Please design the base of a small tilting rotary table, 1,500 a year. Datum: the point on the sole under the tilt pin, on the machine's T-slot line.

The head is 100 mm wide and swings 90 degrees on a 12 mm pin, 24 mm up. An M5 set screw holds the pin by a groove 55 mm left. Its heel sweeps 10 mm round the pin. Flat, its underside is 14 mm up and lands on an M6 screwed button, 58.5 mm behind and 46 mm left. Upright, its end is 15 mm up and meets an M6 stop screw 18 mm in front.

An M8 bolt, 30 mm long over a 23 x 4 mm washer, clamps the head's right side 26 mm from the pin with 16 kN, and must enter the head by 12 mm. The head's tilt mark starts 38 mm from the pin.

M8 cap screws hold the base in the slot of a 145 mm wide table. Nothing may rise above 63 mm. Expect chips and cutting oil.

The base has to join two upright cheeks to a flat sole, stiffly and at a moderate volume, so I sand cast it in grey iron, mill the working faces and paint the rest. The plate is 11 mm thick, 3 mm clear of the heel's sweep.

The cheeks stand 100.2 mm apart and are bored in line for the pin. The right one is a quadrant 13 mm thick: with the 4 mm washer, that leaves 13 mm of bolt in the head. Its slot is 8.6 mm wide and runs one degree past each end of the tilt, so the stops decide and not the slot. Its rim is trued to 38 mm radius for the degree lines, which puts its top at 62 mm.

The hold-down screws sit in counterbores with floors 5.5 mm up. Their 8 mm heads end at 13.5 mm, just under the flat head. A pad and a low web, milled 12 and 14 mm above the sole, take the button and the stop screw.

Milling leaves the edges of the cheeks, the rim and the slot sharp, where a hand meets them in tilting and clamping the head. These edges are therefore broken by 0.3 mm, down to the fillets at the cheeks' feet. That leaves the clamp face 37.7 mm in radius, and the washer reaches 37.5 mm. Across its two ends the rim meets the cast faces at 130 to 135 degrees, blunt enough to leave.

The model, in FreeCAD:

```python
"""Base. The origin is on the sole, 39 mm in front of the brief's datum; +x is right, +y back and +z up."""

import FreeCAD as App
import Part
from FreeCAD import Vector
from math import acos, atan2, cos, degrees, radians, sin, tan

CENTRE_HEIGHT, FLAT_HEIGHT = 75, 63
PIVOT_Z, PIVOT_D = 24, 12
PIVOT_Y = FLAT_HEIGHT - PIVOT_Z
EDGE = 0.5  # chamfer of the sole
BREAK = 0.3  # chamfer of the screw holes' mouths in the sole, of the counterbores and of the milled edges that a hand meets
DRAFT, STOCK = 1.2, 2  # of the casting
TICK_DEPTH, TICK_ANGLE = 0.15, 60
SET_D = 5
JAM_D = 6
BODY_W = 100
BASE_LEFT, BASE_RIGHT, BASE_T, BASE_EDGE, ROOT_R = -60, 66, 11, 1.5, 3
BASE_FRONT, FRONT_HALF, FRONT_ANGLE, FRONT_R = 3.5, 16, 18, 20
BASE_BACK, BACK_HALF, BACK_ANGLE = 135, 25, 26
EAR_R, SIDE_PLAY = 18.5, 0.2
CHEEK_Z, CHEEK_L = 12, 85  # foot and reach of the machined cheeks
QUADRANT_FACE, QUADRANT_FRONT = 63, PIVOT_Y - EAR_R + ROOT_R + BASE_EDGE
QUADRANT_R, RIM_CUT, RIM_FROM, RIM_TO = 38, 13, -4, 125
TILT, TILT_TICK_L = 90, {10: 8, 5: 6, 1: 4}  # a tick a degree
WEB_W, WEB_Y, WEB_T, WEB_Z = 56, 21, 12, 14
PAD_X, PAD_W, PAD_L, PAD_Z = -47.5, 17, 19, 12
BUTTON_X = -46
BUTTON_Y = 97.5
BUTTON_SCREW_Z = 5
BUTTON_STEM_D = 6
EAR_SCREW_X = -55
HOLD_Y, HOLD_D, HOLD_CBORE_D = (61, 121), 9, 16  # for ISO 4762 M8
HOLD_Z = 5.5  # to clear the head lying flat
CLAMP_R = 26
CLAMP_SLOT = 8.6
PIVOT = Vector(0, PIVOT_Y, PIVOT_Z)


def polar(r, angle):
    return r * cos(radians(angle)), r * sin(radians(angle))


def side_point(centre, r, angle):
    """A point about centre in the YZ plane, its angle from +y towards +z."""
    return centre + Vector(0, *polar(r, angle))


def side_arc(centre, r, start, end):
    return Part.Arc(*[side_point(centre, r, a) for a in (start, (start + end) / 2, end)]).toShape()


def tick_length(i, lengths):
    return next(length for every, length in lengths.items() if i % every == 0)


def tick(length):
    """An engraved vee along +x, in the quadrant's rim where it looks along +y."""
    half = 2 * TICK_DEPTH * tan(radians(TICK_ANGLE / 2))
    rim = PIVOT + Vector(BODY_W / 2, QUADRANT_R, 0)
    points = [rim + Vector(0, y, z) for y, z in ((-TICK_DEPTH, 0), (TICK_DEPTH, -half), (TICK_DEPTH, half))]
    return Part.Face(Part.makePolygon(points + points[:1])).extrude(Vector(length, 0, 0))


def rims(part, *places):
    """The circular edges at these (diameter, z)."""
    circles = [e for e in part.Edges if isinstance(e.Curve, Part.Circle)]
    return [e for e in circles
            if any(abs(2 * e.Curve.Radius - d) + abs(e.Curve.Center.z - z) < 1e-3 for d, z in places)]


def rounded(corners, radii, z=0, inset=0):
    """A convex outline, counterclockwise, with rounded corners, moved in by inset."""
    points = [Vector(x, y, z) for x, y in corners]
    arcs, ends = [], []
    for i, (point, r) in enumerate(zip(points, radii)):
        before, after = point - points[i - 1], points[(i + 1) % len(points)] - point
        a, b = [degrees(atan2(-v.x, v.y)) for v in (before, after)]  # of the outward normals
        n1, n2 = Vector(*polar(1, a)), Vector(*polar(1, b))
        centre = point - (n1 + n2) * (r / (1 + n1.dot(n2)))
        arcs.append([Part.makeCircle(r - inset, centre, Vector(0, 0, 1), a, b)] if r else [])
        ends.append((centre + n1 * (r - inset), centre + n2 * (r - inset)))
    edges = []
    for i, arc in enumerate(arcs):
        edges += arc + [Part.makeLine(ends[i][1], ends[(i + 1) % len(ends)][0])]
    return Part.Wire(edges)


def tapered(corners, radii, z, height, taper):
    inset = height * tan(radians(taper))
    return Part.makeLoft([rounded(corners, radii, z), rounded(corners, radii, z + height, inset)], True, True)


def cast_side(radius, reach, lean, distance, corner=0):
    """Slab and upright; the upright's front leans and passes the pivot at a distance."""
    def root(gap, angle):
        return (gap + ROOT_R + (PIVOT_Z - BASE_T - ROOT_R) * sin(radians(angle))) / cos(radians(angle))

    back = Vector(0, PIVOT_Y + root(radius, 3), BASE_T + ROOT_R)
    front = Vector(0, PIVOT_Y - root(distance, lean), BASE_T + ROOT_R)
    turn = 180 - lean - degrees(acos((distance - corner) / (radius - corner)))
    corner_centre = side_point(PIVOT, radius - corner, turn)
    edges = [side_arc(back, ROOT_R, 270, 183),
             Part.makeLine(side_point(back, ROOT_R, 183), side_point(PIVOT, radius, 3)),
             side_arc(PIVOT, radius, 3, turn)]
    if corner:
        edges.append(side_arc(corner_centre, corner, turn, 180 - lean))
    edges += [Part.makeLine(side_point(corner_centre, corner, 180 - lean), side_point(front, ROOT_R, -lean)),
              side_arc(front, ROOT_R, -lean, -90)]
    end = BASE_BACK + 1
    edges += Part.makePolygon([Vector(0, front.y, BASE_T), Vector(0, 0, BASE_T), Vector(0, 0, 0),
                               Vector(0, end, 0), Vector(0, end, BASE_T), Vector(0, back.y, BASE_T)]).Edges
    return Part.Face(Part.Wire(edges)).extrude(Vector(reach, 0, 0))


def cast_ear(reach, spread=0):
    return cast_side(EAR_R + spread, reach, 3, EAR_R + spread)


def cast_quadrant(reach, spread=0):
    distance = (PIVOT_Y - QUADRANT_FRONT) * cos(radians(DRAFT)) - PIVOT_Z * sin(radians(DRAFT))
    return cast_side(QUADRANT_R + STOCK + spread, reach, DRAFT, distance + spread, 2 * ROOT_R + spread)


def base_casting():
    """The base as cast, with stock on cheeks, web and pad."""
    lean, top = tan(radians(DRAFT)), PIVOT_Z + QUADRANT_R + STOCK + 1
    casting = cast_ear(BASE_LEFT - 1).fuse(cast_quadrant(BASE_RIGHT + 1)).removeSplitter()

    # room between them
    half = BODY_W / 2 - STOCK
    low = half - (top - BASE_T) * lean
    gap = Part.Face(rounded([(-low, BASE_T), (low, BASE_T), (half, top), (-half, top)], [ROOT_R + 1, ROOT_R + 1, 0, 0]))
    gap.rotate(Vector(0, 0, 0), Vector(1, 0, 0), 90)
    gap.translate(Vector(0, -BASE_BACK, 0))
    casting = casting.cut(gap.extrude(Vector(0, 2 * BASE_BACK, 0))).removeSplitter()

    front, back = tan(radians(FRONT_ANGLE)), tan(radians(BACK_ANGLE))
    plan = [(BASE_LEFT, BASE_FRONT - (BASE_LEFT + FRONT_HALF) * front), (-FRONT_HALF, BASE_FRONT), (FRONT_HALF, BASE_FRONT),
            (BASE_RIGHT, BASE_FRONT + (BASE_RIGHT - FRONT_HALF) * front), (BASE_RIGHT, BASE_BACK - (BASE_RIGHT - BACK_HALF) * back),
            (BACK_HALF, BASE_BACK), (-BACK_HALF, BASE_BACK), (BASE_LEFT, BASE_BACK + (BASE_LEFT + BACK_HALF) * back)]
    radii = [ROOT_R, FRONT_R, FRONT_R] + 5 * [ROOT_R]
    casting = casting.common(tapered(plan, radii, -STOCK, top + STOCK, DRAFT)).removeSplitter()
    walls = [f for f in casting.Faces if f.BoundBox.ZMin < EDGE < f.BoundBox.ZMax]
    casting = casting.makeFillet(BASE_EDGE, [e for f in walls for e in f.Edges if e.BoundBox.ZMin > EDGE])

    for x, y, w, l, z in ((0, WEB_Y, WEB_W, WEB_T, WEB_Z), (PAD_X, BUTTON_Y, PAD_W, PAD_L, PAD_Z)):
        corners = [(x - w / 2, y - l / 2), (x + w / 2, y - l / 2), (x + w / 2, y + l / 2), (x - w / 2, y + l / 2)]
        boss = tapered(corners, 4 * [ROOT_R], BASE_T, z + STOCK - BASE_T, 15)
        casting = casting.fuse(boss).removeSplitter()
        foot = [e for e in casting.Edges
                if abs(e.CenterOfMass.z - BASE_T) < 1e-3
                and abs(e.CenterOfMass.x - x) < w / 2 + 0.01 and abs(e.CenterOfMass.y - y) < l / 2 + 0.01]
        casting = casting.makeFillet(STOCK, foot)
    return casting


def tilt_arc(r, width, start, end):
    """A slot about the pivot, through the quadrant."""
    slot = Part.Wire([side_arc(PIVOT, r + width / 2, start, end),
                      side_arc(side_point(PIVOT, r, end), width / 2, end, end + 180),
                      side_arc(PIVOT, r - width / 2, end, start),
                      side_arc(side_point(PIVOT, r, start), width / 2, start + 180, start + 360)])
    return Part.Face(slot).extrude(Vector(BASE_RIGHT, 0, 0))


def clamp_slot(spread=0):
    return tilt_arc(CLAMP_R, CLAMP_SLOT + 2 * spread, -1, TILT + 1)


def rim_cut(spread=0):
    """Trues the quadrant's rim for the scale."""
    return tilt_arc(QUADRANT_R + RIM_CUT / 2, RIM_CUT + 2 * spread, RIM_FROM, RIM_TO)


def bevelled(shape, end, x):
    """The shape with a bevel round its end, and that end moved to x: its slope breaks a milled edge."""
    edges = [e for e in shape.Edges if abs(e.CenterOfMass.x - end) < 1e-3 and e.CenterOfMass.z > BASE_T - 1e-3]
    shape = shape.makeChamfer(4 * BREAK, edges)
    shape.translate(Vector(x - end, 0, 0))
    return shape


base = base_casting()
base = base.makeChamfer(EDGE, [e for e in base.Edges if abs(e.CenterOfMass.z) < 1e-3])

# top of the web
base = base.cut(Part.makeBox(BODY_W, BASE_BACK, CENTRE_HEIGHT,
                             Vector(-SIDE_PLAY / 2 - BODY_W / 2, PIVOT_Y - BASE_BACK / 2, WEB_Z)))
for x, w in ((-BODY_W / 2 - SIDE_PLAY, 10), (BODY_W / 2 - 10, 10), (QUADRANT_FACE, 10)):  # cheeks and clamp face
    base = base.cut(Part.makeBox(w, CHEEK_L, CENTRE_HEIGHT, Vector(x, 0, CHEEK_Z)))
base = base.cut(Part.makeBox(PAD_W + 1, PAD_L + 1, 2 * STOCK,
                             Vector(PAD_X - (PAD_W + 1) / 2, BUTTON_Y - (PAD_L + 1) / 2, PAD_Z)))
base = base.removeSplitter()

base = base.cut([clamp_slot(), rim_cut()])

# broken edges: of the slot and the rim, then of the cheeks and the clamp face above the fillets at their feet
for tool in (clamp_slot(3 * BREAK), rim_cut(3 * BREAK)):
    base = base.cut([bevelled(tool, BASE_RIGHT, BODY_W / 2 + 2 * BREAK), bevelled(tool, 0, QUADRANT_FACE - 2 * BREAK)])
for side, x, way in ((cast_ear, -BODY_W / 2 - SIDE_PLAY, 1), (cast_quadrant, BODY_W / 2, -1), (cast_quadrant, QUADRANT_FACE, 1)):
    skin = Part.makeBox(3 * BREAK, CHEEK_L, CENTRE_HEIGHT, Vector(x - 1.5 * BREAK, 0, BASE_T + ROOT_R))
    base = base.cut(skin.cut(bevelled(side(-10 * way, BREAK), 0, x + 2 * way * BREAK)))
vees = {length: tick(length) for length in TILT_TICK_L.values()}
ticks = [vees[tick_length(i, TILT_TICK_L)].rotated(PIVOT, Vector(1, 0, 0), i) for i in range(TILT + 1)]
base = base.cut(ticks)

holes = [Part.makeCylinder(PIVOT_D / 2, BASE_RIGHT - BASE_LEFT, Vector(BASE_LEFT, PIVOT_Y, PIVOT_Z), Vector(1, 0, 0))]
for y in HOLD_Y:
    hole = Part.makeCylinder(HOLD_D / 2, BASE_T, Vector(0, y, -1))
    holes.append(hole.fuse(Part.makeCylinder(HOLD_CBORE_D / 2, BASE_T, Vector(0, y, HOLD_Z))))
holes.append(Part.makeCylinder(BUTTON_STEM_D / 2, PAD_Z + 2, Vector(BUTTON_X, BUTTON_Y, -1)))
holes.append(Part.makeCylinder(JAM_D / 2, WEB_Z + 2, Vector(0, WEB_Y, -1)))
base = base.cut(holes).removeSplitter()
base = base.makeChamfer(BREAK, rims(base, (HOLD_D, 0), (JAM_D, 0), (HOLD_CBORE_D, BASE_T)))

ear_screw = Part.makeCylinder(SET_D / 2, EAR_R + 1, Vector(EAR_SCREW_X, PIVOT_Y, PIVOT_Z), Vector(0, -1, 0))
button_screw = Part.makeCylinder(SET_D / 2, EAR_R + 1, Vector(BUTTON_X, BUTTON_Y, BUTTON_SCREW_Z), Vector(-1, 0, 0))
base = base.cut([ear_screw, button_screw])

result = base
Part.show(result)
```
